Please design the front support of a worm shaft. The datum is on the shaft's axis, directly under the middle of the beam that carries the support.

- Shaft: a cross axle 4.7 mm across, turning dry at up to 133 rpm.
- Beam above: its joint plane is 4.0 mm over the axis. It offers one 4.9 mm hole, 7.8 mm deep, with 6.2 x 0.8 mm recesses. Other models hang a second beam the same way below.
- Worm: its flat front face, about 5.9 mm in diameter, lies 4.05 mm behind the datum and pushes forward with up to 24 N.
- Two gears of 41.4 mm diameter lie at shaft height, their upright axes 8 mm behind the datum and 24 mm to each side. Each can stray 0.33 mm toward the shaft.

Pupils snap it in by hand. 20,000 a year, one per robot.

The gears leave little room where the worm needs a bearing face. A plain 7.2 mm hub, 7.8 mm long, would clear them by only 0.15 mm at its rear corner, less than they can stray. So the last 2 mm taper to 6.2 mm, which leaves 0.6 mm.

The worm then bears on a ring between the 5.0 mm mouth of the bore and its own 5.9 mm face. That is about 8 mm2, so 24 N makes about 3 MPa. The usual 6.2 mm recess would remove this ring, so only the front end has one.

A snap pin points up and another down, for either beam. The thrust bends the upper pin, which is weakest where its spring slot begins, 5.6 mm from the axis: 24 x 5.6 = 134 N mm on about 6.5 mm3, or 21 MPa, about half of what ABS yields at.

The piece is injection moulded. The mould opens along the shaft hole, and two slides core the pins.

The model, in FreeCAD:

```python
"""Hub connector. A hub with its hole along z and a pin to each side. The worm's core bears on its +z end: 24 N on a ring of 8 mm2."""

import FreeCAD as App
import Part
from FreeCAD import Vector
from math import radians, sqrt, tan

PITCH = 8
BEAM_H = 7.8
HOLE = 4.9
RECESS_D, RECESS_H = 6.2, 0.8
DRAFT = 0.6
SLOPE = tan(radians(DRAFT))
PIN_D = 4.8
PIN_BORE = 2.9
COLLAR_D, COLLAR_H = 6, 0.9
LIP_D, LIP_W, LIP_SPAN, LIP_RAMP = 5.3, 0.9, 3, 35  # ramped both ways, since blocks come apart: about 13 N in and 16 N out
LEG = 7.9
SLOT_W, SLOT_L = 1, 6.8  # long, so that the halves strain under 1.5% as they pass a hole, which ABS bears as acetal does
KNUCKLE_D = 7.2  # hub of the hub connector
THRUST_D, THRUST_L = 6.2, 2  # its rear tapers to a flat ring for the worm, 0.6 clear of the arm gears
ROOT = 2.2  # reach of the collar into the hub


def turned(*outline):
    """A solid of revolution about z, from (radius, z) corners."""
    points = [Vector(0, r, z) for r, z in outline]
    face = Part.Face(Part.makePolygon(points + points[:1]))
    return face.revolve(Vector(0, 0, 0), Vector(0, 0, 1), 360)


def pin_hole(length=BEAM_H):
    """A pin hole along z, drafted from its middle, with a recess for the collar or lip at its lower end."""
    end, seat = length / 2, length / 2 - RECESS_H
    return turned(
        (0, -end),
        (RECESS_D / 2, -end),
        (RECESS_D / 2 - 0.03, -seat),
        (HOLE / 2 + seat * SLOPE, -seat),
        (HOLE / 2, 0),
        (HOLE / 2 + end * SLOPE, end),
        (0, end),
    )


def lip_outline(d):
    """The pin's outline in plan: round, and wider along x for the lip."""
    r, y = d / 2 + 0.02, LIP_SPAN / 2
    shift = (LIP_D - d) / 2
    inner = sqrt(r**2 - y**2)
    outer = inner + shift
    edges = [
        Part.Arc(Vector(outer, -y, 0), Vector(r + shift, 0, 0), Vector(outer, y, 0)),
        Part.LineSegment(Vector(outer, y, 0), Vector(inner, y, 0)),
        Part.Arc(Vector(inner, y, 0), Vector(0, r, 0), Vector(-inner, y, 0)),
        Part.LineSegment(Vector(-inner, y, 0), Vector(-outer, y, 0)),
        Part.Arc(Vector(-outer, y, 0), Vector(-r - shift, 0, 0), Vector(-outer, -y, 0)),
        Part.LineSegment(Vector(-outer, -y, 0), Vector(-inner, -y, 0)),
        Part.Arc(Vector(-inner, -y, 0), Vector(0, -r, 0), Vector(inner, -y, 0)),
        Part.LineSegment(Vector(inner, -y, 0), Vector(outer, -y, 0)),
    ]
    return Part.Face(Part.Wire([e.toShape() for e in edges]))


def leg(d=PIN_D):
    """One end of a pin, from z = 0 up: collar, shank and a ramped lip. Its collar reaches down into the hub. It is slotted along y, and the lip is cut back at its flanks, so that the halves close along x without wedging."""
    r, end, rise = d / 2, LEG, (LIP_D - d) / 2 / tan(radians(LIP_RAMP))
    shank = turned((0, 0), (r, 0), (r, end - LIP_W), (LIP_D / 2, end - LIP_W + rise), (r - 0.05, end), (0, end))
    shank = shank.common(lip_outline(d).extrude(Vector(0, 0, end)))
    collar = Part.makeCylinder(COLLAR_D / 2, ROOT + COLLAR_H, Vector(0, 0, -ROOT))

    w, y = SLOT_W / 2, -LIP_D
    bottom, top = end - SLOT_L, end + 1
    slot = Part.Wire([
        Part.Arc(Vector(-w, y, bottom + w), Vector(0, y, bottom), Vector(w, y, bottom + w)).toShape(),
        Part.LineSegment(Vector(w, y, bottom + w), Vector(w, y, top)).toShape(),
        Part.LineSegment(Vector(w, y, top), Vector(-w, y, top)).toShape(),
        Part.LineSegment(Vector(-w, y, top), Vector(-w, y, bottom + w)).toShape(),
    ])
    slot = Part.Face(slot).extrude(Vector(0, 2 * LIP_D, 0))
    return shank.fuse(collar).cut(slot)


r, end = KNUCKLE_D / 2, BEAM_H / 2
part = turned((0, -end), (r - end * SLOPE, -end), (r, 0), (r - (end - THRUST_L) * SLOPE, end - THRUST_L), (THRUST_D / 2, end), (0, end))

pin = leg().cut(Part.makeCylinder(PIN_BORE / 2, PITCH))
for s in (-1, 1):
    place = App.Placement(Vector(0, s * PITCH / 2, 0), App.Rotation(Vector(1, 0, 0), -s * 90))
    part = part.fuse(pin.transformed(place.toMatrix()))

part = part.cut(pin_hole())

result = part.removeSplitter()
Part.show(result)
```
